A cassette printer is lowered by hand onto its tray collector, and three pins on the collector's 1.5 mm steel top must bring it to the same place every time. Above that top, each pin passes a 10 mm hole in the printer's plastic floor from 3 to 6 mm, then works in a steel plate from 6 to 11 mm, whose hole is 8.0 mm at one pin and 8.6 mm at the others. The collector's top has a 4.2 mm hole at each place, reachable from below. Rubber feet carry the weight, but a knock can put 50 N sideways on one pin; it is 900 pins a year, wiped with alcohol now and then.

Nine hundred small round pins are bar work: turned from stainless 303, which cuts freely and needs no plating that would change the fit.

The working diameter is 7.8 mm, which leaves 0.1 mm a side in the 8.0 mm hole. It stays parallel up to 11 mm, the top of the steel plate, so the plate bears on its full thickness. Above that a cone narrows to 4 mm at 15 mm height, and catches the 8 mm hole when the printer comes down up to 2 mm off.

An M4 thread, 7.5 mm deep in the foot, takes a screw from below, so nothing stands on the collector's top beside the pin. The flat foot is 7.2 mm across inside its small chamfer. A 50 N knock at 8.5 mm height gives 425 N mm, or about 425/3.6 = 120 N more pull in the screw, which an M4 takes easily.

The part in build123d (millimetres):

```python
"""Locating pin."""

from build123d import *

UP = (0, 0, 1)
CUT = Mode.SUBTRACT
PITCH = {3: 0.5, 4: 0.7, 5: 0.8, 6: 1.0}  # ISO coarse threads


def outline(points):
    """A polygon; a third number rounds that corner."""
    turn = sum(a[0] * b[1] - b[0] * a[1] for a, b in zip(points, [*points[1:], points[0]]))
    with BuildSketch() as sketch:
        Polygon(*[p[:2] for p in (points if turn > 0 else points[::-1])], align=None)
        for x, y, *radius in points:
            if radius:
                fillet(sketch.vertices().sort_by_distance((x, y, 0))[0], radius[0])
    return sketch.sketch


def spun(profile, mode=Mode.ADD):
    """Revolves (radius, z) points about the z axis."""
    add(revolve(Plane.XZ * outline(profile), Axis.Z, mode=Mode.PRIVATE), mode=mode)


def rounds(d, points, way, length, mode=Mode.ADD):
    add([Solid.make_cylinder(d / 2, length, Plane(p, z_dir=way)) for p in points], mode=mode)


def holes(d, points, way, depth):
    rounds(d, points, way, depth, CUT)


def drilled(d, points, way, depth):
    """Blind holes that end in the drill's point."""
    holes(d, points, way, depth)
    add([Solid.make_cone(d / 2, 0, 0.3 * d, Plane(Vector(p) + Vector(way) * depth, z_dir=way)) for p in points], mode=CUT)


def tapped(size, points, way, depth):
    """Blind threads, drilled three pitches deeper."""
    holes(size, points, way, depth)
    drilled(size - PITCH[size], points, way, depth + 3 * PITCH[size])


with BuildPart() as pin:
    spun([(0, 0), (3.6, 0), (3.9, 0.3), (3.9, 11), (2, 15), (0, 15)])
    tapped(4, [(0, 0, 0)], UP, 7.5)

result = pin.part
```
